Design the enclosure for a heavy-lift drone's power distribution board, which carries 245 A in hover and 630 A for seconds. It sits in a twelve-sided opening, 226.8 mm across flats, in the 3 mm belly plate, and must open from below for fuses and lugs. Heights count from the plate's underside: the roof may reach 40 mm, because a 76 mm flight controller rides on it. The board is 172 mm across flats and 3.2 mm thick, has seven screw points, and needs 20 mm below it for terminals, fuses and cable lugs. Twelve 6.5 mm arm leads leave in pairs every 60°, at 15.3 mm; four 10 mm battery leads leave at 13.8 mm, and four small outlets at 25.2 mm. Rain and dust must stay out, to IP55, and a fault must not feed a fire. The yearly need is 60.

Bare terminals at battery voltage call for an insulating box, and the fire risk for a V0 grade, so I take PA6-GF30 V0. At 60 a year it is milled from plate; a mould wouldn't pay.

It is a cup with its mouth down, so the only large joint is at the belly, where the hatch goes. The outside is 226 mm across flats, 0.4 mm clear of the opening all round. Its twelve flats give every lead seal and gland a square seat. The room inside is a plain 214 mm bore, which leaves 6 mm of wall at the flats: enough for four turns of an M16 × 1.5 gland.

Six ears, 5 mm thick, rest on the belly plate. The rim has a 1.2 mm recess for a gasket and twelve holes for threaded inserts, at the corners, where the wall is thickest. The board hangs from seven 3 mm bosses. Their insert holes stop 1.5 mm short of the roof's outside, so it stays sealed.

CAD program (CadQuery, mm):

```python
"""Power box."""

import math
import cadquery as cq

ARM_Z = 785
ARM_ANGLES = (30, 90, 150, 210, 270, 330)
SIDE_ANGLES = (0, 60, 120, 180, 240, 300)
CLEAR = {3: 3.4, 4: 4.5, 5: 5.5, 6: 6.6}
PLATE_T = 3
FRAME_H = 50
FLOOR_Z = ARM_Z - FRAME_H / 2
BELLY_Z = FLOOR_Z - PLATE_T
BOX_R = 113
BOX_ROOM_R = 107
BOX_H = 37
BOX_ROOF_T = 3
BOX_EAR, BOX_EAR_D, BOX_EAR_T = (120, -17), 12, 5
HATCH_SCREW_R = 111.5
HATCH_GASKET_DEPTH = 1.2
INSERT_D, INSERT_L = 4, 4
BOARD_T = 3.2
BOARD_BOSS_D = 9
BOARD_BOSS_H = 3
BOARD_Z = BELLY_Z + BOX_H - BOX_ROOF_T - BOARD_BOSS_H - BOARD_T
BOARD_POSTS = [(a, 79, 24) for a in SIDE_ANGLES if a != 180] + [(180, 59, 14), (0, 0, 0)]  # side, out, across
XT30_H = 5.2
OUTLETS = ((0, -8), (0, 8), (300, 0), (240, 0))
ARM_TERMINAL_YS = (0, 16)
PACK_TERMINALS = ((60, -4), (120, 4), (180, 19), (180, -4))
ARM_LEAD_Z = 772.3
LEAD_Z = 770.8
XT30_Z = BOARD_Z - XT30_H / 2
WALL_HOLE = 12
GLAND_M = 16
SIDE_ROUND = 5.5
GASKET_LIP = 1.2


def sin(angle):
    return math.sin(math.radians(angle))


def cos(angle):
    return math.cos(math.radians(angle))


def polar(angle, out, across=0):
    return out * cos(angle) - across * sin(angle), out * sin(angle) + across * cos(angle)


def rods(points, z, d, length):
    """Upright cylinders standing on height z."""
    return cq.Workplane("XY", origin=(0, 0, z)).pushPoints(points).circle(d / 2).extrude(length)


BOX_SCREWS = [polar(a, *BOX_EAR) for a in ARM_ANGLES]
HATCH_SCREWS = [polar(15 + 30 * k, HATCH_SCREW_R) for k in range(12)]


def twelve_corners(flat_r):
    return [polar(15 + 30 * k, flat_r / cos(15)) for k in range(12)]


BOX_PORTS = ([(a, y, ARM_LEAD_Z, WALL_HOLE) for a in ARM_ANGLES for y in ARM_TERMINAL_YS] + [(a, y, XT30_Z, WALL_HOLE) for a, y in OUTLETS]
             + [(a, y, LEAD_Z, GLAND_M) for a, y in PACK_TERMINALS])  # side, across, height, diameter
BOX_ROOM_H = BOX_H - BOX_ROOF_T

out, across = BOX_EAR

# Ears on a slice of the box, rounded where they meet its walls
ear_plane = cq.Workplane("XY", origin=(0, 0, PLATE_T))
ears = ear_plane.polyline(twelve_corners(BOX_R)).close().extrude(BOX_EAR_T)
for a in ARM_ANGLES:
    ear = (
        cq.Workplane("XY", origin=(0, 0, PLATE_T))
        .pushPoints([polar(a, BOX_R, across)])
        .slot2D(2 * (out - BOX_R) + BOX_EAR_D, BOX_EAR_D, a)
        .extrude(BOX_EAR_T)
    )
    ears = ears.union(ear)
ears = (
    ears.edges("|Z")
    .filter(lambda e: math.hypot(e.Center().x, e.Center().y) < BOX_R / cos(15) - 1)
    .fillet(SIDE_ROUND)
)

hatch_gasket = (
    cq.Workplane("XY")
    .polyline(twelve_corners(BOX_R - GASKET_LIP))
    .close()
    .extrude(HATCH_GASKET_DEPTH)
    .edges("|Z")
    .fillet(SIDE_ROUND)
)

posts = [polar(*post) for post in BOARD_POSTS]
box = (
    cq.Workplane("XY")
    .polyline(twelve_corners(BOX_R))
    .close()
    .extrude(BOX_H)
    .union(ears)
    .cut(cq.Workplane("XY").circle(BOX_ROOM_R).extrude(BOX_ROOM_H))
    .cut(hatch_gasket)
    .cut(rods(HATCH_SCREWS, HATCH_GASKET_DEPTH, INSERT_D, INSERT_L + 2))
    .cut(rods(BOX_SCREWS, PLATE_T, CLEAR[3], BOX_EAR_T))
    .union(rods(posts, BOX_ROOM_H - BOARD_BOSS_H, BOARD_BOSS_D, BOARD_BOSS_H))
    .cut(rods(posts, BOX_ROOM_H - BOARD_BOSS_H, INSERT_D, INSERT_L + 0.5))
)
for a, y, z, d in BOX_PORTS:
    wall = cq.Plane(origin=(*polar(a, BOX_R, y), z - BELLY_Z), xDir=(0, 0, 1), normal=(*polar(a, -1), 0))
    box = box.cut(cq.Workplane(wall).circle(d / 2).extrude(2 * (BOX_R - BOX_ROOM_R), both=True))

result = box
```
